- Each battery module of a UPS has a cartridge fuse lying on its last block, under the earthed steel lid. This part carries the fuse and screens its live caps.
- Datum: the block's top face, under the middle of the fuse; y runs along the fuse, z up.
- Fuse: 10.3 mm diameter, 32 long, 9 g. A lead of 5.5 diameter leaves each end along y.
- Room under the lid, inside its insulating film: x = ±7.25, and up to z = 15.5. Blocks vary by ±1 in height, which changes the latter.
- A live battery tab, 4.4 high, ends at y = -20.9. One lead must pass over it. The block ends at y = 23.
- The fuse is laid in from above before the lid goes on.
- It carries up to 40 A, and opens on a short circuit of the 96 V string.
- Quantity: 8,000 a year.

An open trough suits a fuse that comes from above with its leads already on. It is moulded in glass-filled PBT of grade V0, because it lies against a fuse that may open on a short circuit.

Outside it measures 13.6 × 38 × 14.5 mm. That leaves 0.45 mm to the film on each side, and 1 mm above, which a block of the greatest height uses up.

Two ribs cradle the fuse with its axis 9 mm up. The lead's underside is then at 6.25 mm, above the 4.4 mm tab, and the fuse's top lies 0.35 mm below the rim, so the side walls screen the caps over their full height.

Each end has a notch for the lead, 6.2 mm wide at the lead's axis. Its sides lean 3°, so that the mould's halves shut on each other there without rubbing, and no slide is needed. Walls and floor are an even 1.2 mm, with 1° of draft.

CAD program (CadQuery, mm):

```python
"""Fuse holder. A trough round the fuse and its caps; the lid's insulator covers it."""

import math
import cadquery as cq

BOTH = (-1, 1)
ROOT_R = 0.6
SHUT_OFF = 3  # degrees of lean where a mould's halves shut on each other
SEAM = 0.2
FUSE, FUSE_RISE, HOLDER, HOLDER_WALL, LEAD_D = (10.3, 32), 9, (13.6, 38, 14.5), 1.2, 5.5


def upright_pair(pitch):
    return [(0, s * pitch / 2) for s in BOTH]


def panel(w, h, r):
    """A rectangle with rounded corners."""
    return cq.Sketch().rect(w, h).vertices().fillet(r)


def holder_room():
    """The room for the fuse, with two ribs that cradle it and a notch for each lead."""
    (w, length, h), wall = HOLDER, HOLDER_WALL
    r = LEAD_D / 2 + SEAM
    half = [(r, FUSE_RISE - r), (r + (h - FUSE_RISE + r) * math.tan(math.radians(SHUT_OFF)), h)]
    outline = [*half, *[(-x, z) for x, z in half[::-1]], half[0]]

    ribs = (
        cq.Workplane("XY")
        .pushPoints(upright_pair(FUSE[1] / 3))
        .rect(w, wall)
        .extrude(FUSE_RISE - 2, taper=1)
    )
    fuse = (
        cq.Workplane("XZ")
        .center(0, FUSE_RISE)
        .circle((FUSE[0] + SEAM / 4) / 2)
        .extrude(FUSE[1] / 2, both=True)
    )
    notch = (
        cq.Workplane("XZ")
        .placeSketch(cq.Sketch().polygon(outline).vertices("<Y").fillet(LEAD_D / 2))
        .extrude(length / 2 + wall, both=True)
    )
    return (
        cq.Workplane("XY", origin=(0, 0, h))
        .workplane(invert=True)
        .placeSketch(panel(w - 2 * wall, length - 2 * wall, ROOT_R))
        .extrude(h - wall, taper=1)
        .faces("<Z")
        .edges()
        .fillet(ROOT_R / 2)
        .cut(ribs)
        .union(fuse)
        .union(notch)
    )


w, length, h = HOLDER
holder = (
    cq.Workplane("XY", origin=(0, 0, h))
    .workplane(invert=True)
    .placeSketch(panel(w, length, HOLDER_WALL + ROOT_R))
    .extrude(h, taper=1)
    .cut(holder_room())
)

result = holder
```
